- Closes the top of a drone's insulated cargo box against rain and dust; the cargo's weight does not pass through it.
- Datum: aircraft centre, x aft, y to starboard, z = 0 on top of two aluminium rails that it lies on, bonded with elastic MS polymer. The rails run along the side walls from x = −200 to 220.
- Box walls, in ASA: inner faces at y = ±164 and x = −235.5, top edges at z = 5. The rear door's line is x = 224.
- Rubber mounts, 22 mm across, rise from the rails at x = −93 and 103, y = ±149, and must move freely.
- M3 screws of the latch's support: x = 184, y = ±142 and ±154. Their heads lie on this part.
- Cable grommet for a 12 mm hole at (140, 0).
- The drone's belly is at z = 9.
- 100 a year.

Only the heads of the latch's screws press on this part, and the rails lie right under them, so it can be a plain sheet: 0.8 mm ASA, which leaves about 8 mm to the belly. The mounts have less to work in: the box's walls rise past the roof, to 4 mm from the belly.

ASA is also the box's material, so both grow alike in the sun, and the roof can fit the walls with a gap of only 0.1 mm. The aluminium rails grow only a quarter as much: when all warms by 30 K, the roof gains 0.9 mm on their 420 mm, so its bond to them must be elastic. It measures about 458 × 328 mm. The front corners have a 6 mm radius to follow the box, and the rear edge stops 1 mm before the door's line.

Four 24 mm holes leave 1 mm round each rubber mount. Four 3.4 mm holes let the latch's screws through, and one of 12 mm holds the grommet.

Flat, with several holes and only 100 a year, it is laser-cut without any tool.

The model, in CadQuery:

```python
"""Box roof."""

import math
import cadquery as cq

BOX_CABLE = (140, 0)
GROMMET_HOLE = 12
GEAR_X = 5
LEG_PITCH = 196
LEG_X = (GEAR_X - LEG_PITCH / 2, GEAR_X + LEG_PITCH / 2)
BOX_Z = 48
BOX_W = 321
BOX_FRONT = -232
BOX_END = 224
BOX_R = 6
BOX_DRAFT = 1
BOX_WALL = 1.2
RAIL_Z = 320
ROOF_T = 0.8
HANGER_Y = 149
ISOLATOR_D = 22
BRIDGE_X = 197
BRIDGE_TOP = 22
BRIDGE_SCREW_Y = (142, 154)
CLEAR = {3: 3.4, 4: 4.5, 5: 5.5}
SIDES = (-1, 1)


def tan(degrees):
    return math.tan(math.radians(degrees))


HANGERS = [(x, side * HANGER_Y) for x in LEG_X for side in SIDES]
BRIDGE_SCREWS = [(BRIDGE_X - BRIDGE_TOP / 2 - 2, side * y) for side in SIDES for y in BRIDGE_SCREW_Y]


def box_half_width(z):
    return BOX_W / 2 + (z - BOX_Z) * tan(BOX_DRAFT)


half = box_half_width(RAIL_Z) - BOX_WALL - 0.1
front = BOX_FRONT - (RAIL_Z - BOX_Z) * tan(BOX_DRAFT) + BOX_WALL + 0.1

roof = (
    cq.Workplane("XY", origin=(front, 0, 0))
    .box(BOX_END - 1 - front, 2 * half, ROOF_T, centered=(False, True, False))
    .edges("|Z and <X")
    .fillet(BOX_R)
    .edges("|Z and >X")
    .fillet(2)
    .faces(">Z")
    .workplane(origin=(0, 0, 0))
    .pushPoints(HANGERS)
    .hole(ISOLATOR_D + 2)
    .pushPoints(BRIDGE_SCREWS)
    .hole(CLEAR[3])
    .pushPoints([BOX_CABLE])
    .hole(GROMMET_HOLE)
)

result = roof
```
